- Makes a shoulder on the end of a faucet's supply neck, after a nut has been slid over that neck.
- Datum: the neck's end face. The neck is 18 mm outside with an 11 mm waterway. Its mouth may be cut up to 14.5 mm across and 12 mm deep to take this part.
- The nut has a right-hand thread, screws toward the faucet's body, and presses on the shoulder between 18.2 and 22 mm diameter with up to 8.3 kN. Its friction drags the shoulder round.
- A flat gasket, 22 mm outside and 14 mm inside, seals on the other face, inside a 22.5 mm bore.
- Water: 8.6 bar, 60 °C. Passage: at least 50 mm².
- It must stay on the neck when the nut is undone.
- Quantity: 40,000 a year.

Since the nut goes on first, the shoulder has to be a separate piece. I turn it from CW617N bar and leave it unplated, as it is hidden.

The flange is 22.3 mm across and 4 mm thick, and backs nearly the whole gasket. An M14 × 1 shank screws into the neck. Its thread is left-hand, so the nut's drag tightens it. Thread lock keeps it in when the nut is undone.

Next to the flange the shank is necked to 12 mm for 2.1 mm. A 12 × 1.5 O-ring sits there in a 14.5 mm recess, squeezed 17%, so the thread need not hold water.

A broached 8 mm hexagon runs right through. It is both the key socket and the waterway, with 55 mm² of passage.

The model, in FreeCAD:

```python
"""Union collar."""

import math

import FreeCAD as App
import Part
from FreeCAD import Vector

edge = 0.5
seat_thread = 14
seat_key = 8
union_collar_d = 22.3
union_collar_h = 4
collar_shank = 8
collar_neck_d = 12
collar_neck = 2.1


def half(*points):
    """Half section through (diameter, z) points."""
    corners = [Vector(d / 2, 0, z) for d, z in points]
    return Part.Face(Part.makePolygon(corners + corners[:1]))


def hexagon(af):
    """Hexagon bar."""
    r = af / 2 / math.cos(math.pi / 6)
    corners = [Vector(r * math.cos(i * math.pi / 3), r * math.sin(i * math.pi / 3), -50) for i in range(6)]
    return Part.Face(Part.makePolygon(corners + corners[:1])).extrude(Vector(0, 0, 100))


collar = half((0, -union_collar_h), (union_collar_d - 2 * edge, -union_collar_h), (union_collar_d, edge - union_collar_h), (union_collar_d, 0),
              (collar_neck_d, 0), (collar_neck_d, collar_neck), (seat_thread, collar_neck), (seat_thread, collar_shank - edge),
              (seat_thread - 2 * edge, collar_shank), (0, collar_shank)).revolve(Vector(0, 0, 0), Vector(0, 0, 1), 360)

result = collar.cut(hexagon(seat_key))
Part.show(result)
```
